A lift tower on a laboratory bench is open at the front, and hands and drips must be kept away from its screw and motor. The opening lies between two side plates, 8 mm thick and 219.5 mm high, with inner faces at y ±63.5 from the centreline. The top 5 mm of their outer faces are set back by 1.5 mm. Their front edges have M3 threads at y ±67.5, at 11, 109 and 209 mm above the foot. Four posts travel up and down through the open top, the nearest faces 21 mm behind those edges, and the strip of roof in front of them needs closing too. It carries no load beyond knocks and wiping; 25 a year.

With no load to carry and no tooling at 25 a year, this is 1 mm DC01 sheet, cut by laser, folded once and powder coated. The face is 143 mm wide, so it covers the edges of both side plates, and its top 5 mm step in by 1.5 mm a side to follow them.

One flange folds back over the top and closes the strip of roof before the posts. It ends 18 mm behind the cover's outer face, which is 17 mm behind the side plates' edges and leaves 4 mm to the moving posts. The fold also stiffens the upper edge. The flange is 124.6 mm wide, 1.2 mm clear of each side plate, and rounded relief slots at its ends keep the bend from tearing the face. Six 3.4 mm holes take the M3 screws.

The part in build123d (millimetres):

```python
"""Front cover, drawn lying on its outer face at z = 0.

x runs across from the centreline (the brief's y), y up from the foot, and z back toward the posts.
"""

import math
from build123d import *

CUT = Mode.SUBTRACT
CLEARANCE = {2.5: 2.9, 3: 3.4, 4: 4.5, 5: 5.5, 6: 6.6}
TOWER_W = 127
TOWER_H = 219.5
SIDE_T = 8
SIDE_STEP = 1.5
SIDE_STEP_H = 5
REAR_DSUB_Z = 27
SHEET = 1
BEND_R = 1
FRONT_FLANGE = 18
RELIEF = 1.2
RELIEF_DEEP = 3.5
COVER_SCREW_Y, COVER_SCREW_Z = (TOWER_W + SIDE_T) / 2, (11, 109, 209)
DSUB_PITCH = 25
DSUB_CUTOUT = (20.5, 11.4)


def outline(corners, r=0):
    """A flat face from (x, y) corners of radius r, or (x, y, radius) corners."""
    points = [c[:2] for c in corners]
    if sum(a[0] * b[1] - b[0] * a[1] for a, b in zip(points, points[1:] + points[:1])) < 0:
        points.reverse()
    with BuildSketch() as shape:
        Polygon(*points, align=None)
        for x, y, radius in ((*c, r)[:3] for c in corners):
            if radius:
                fillet(shape.vertices().sort_by_distance((x, y, 0))[0], radius)
    return shape.sketch


def d_shape(width, height, r=2.4, slope=10):
    """The D of a D-sub; width is measured over its rounded corners."""
    half, lean = width / 2 - r + r / math.tan(math.radians(45 - slope / 2)), height * math.tan(math.radians(slope))
    return outline([(-half, height / 2), (lean - half, -height / 2), (half - lean, -height / 2), (half, height / 2)], r)


def cover_blank(reach, socket):
    """A tower cover in the flat, y up from its foot; the tab that folds over the top ends at reach."""
    wide, tab = TOWER_W / 2 + SIDE_T, TOWER_W / 2 - RELIEF
    half = [(wide, 0), (wide, TOWER_H - SIDE_STEP_H), (wide - SIDE_STEP, TOWER_H - SIDE_STEP_H), (wide - SIDE_STEP, TOWER_H), (TOWER_W / 2, TOWER_H),
            (TOWER_W / 2, TOWER_H - RELIEF_DEEP, 0.5), (tab, TOWER_H - RELIEF_DEEP, 0.5), (tab, reach)]
    with BuildSketch() as blank:
        add(outline(half + [(-c[0], *c[1:]) for c in reversed(half)]))
        with Locations(*[(s * COVER_SCREW_Y, z) for s in (-1, 1) for z in COVER_SCREW_Z]):
            Circle(CLEARANCE[3] / 2, mode=CUT)
        if socket:
            with Locations((0, REAR_DSUB_Z)):
                add(d_shape(*DSUB_CUTOUT), mode=CUT)
                with GridLocations(DSUB_PITCH, 0, 2, 1):
                    Circle(CLEARANCE[3] / 2, mode=CUT)
    return blank.sketch


def folded_flange(width, height, reach):
    """A right-angle bend and its flange on a sheet that lies on z = 0: outside at y = height, up to z = reach."""
    start = height - BEND_R - SHEET - 0.5
    section = outline([(start, 0), (height, 0, BEND_R + SHEET), (height, reach), (height - SHEET, reach), (height - SHEET, SHEET, BEND_R), (start, SHEET)])
    extrude(Plane.YZ * section, width / 2, both=True)


flange = FRONT_FLANGE
socket = False

with BuildPart() as p:
    extrude(cover_blank(TOWER_H - BEND_R - SHEET, socket), SHEET)
    folded_flange(TOWER_W - 2 * RELIEF, TOWER_H, flange)

result = p.part
```
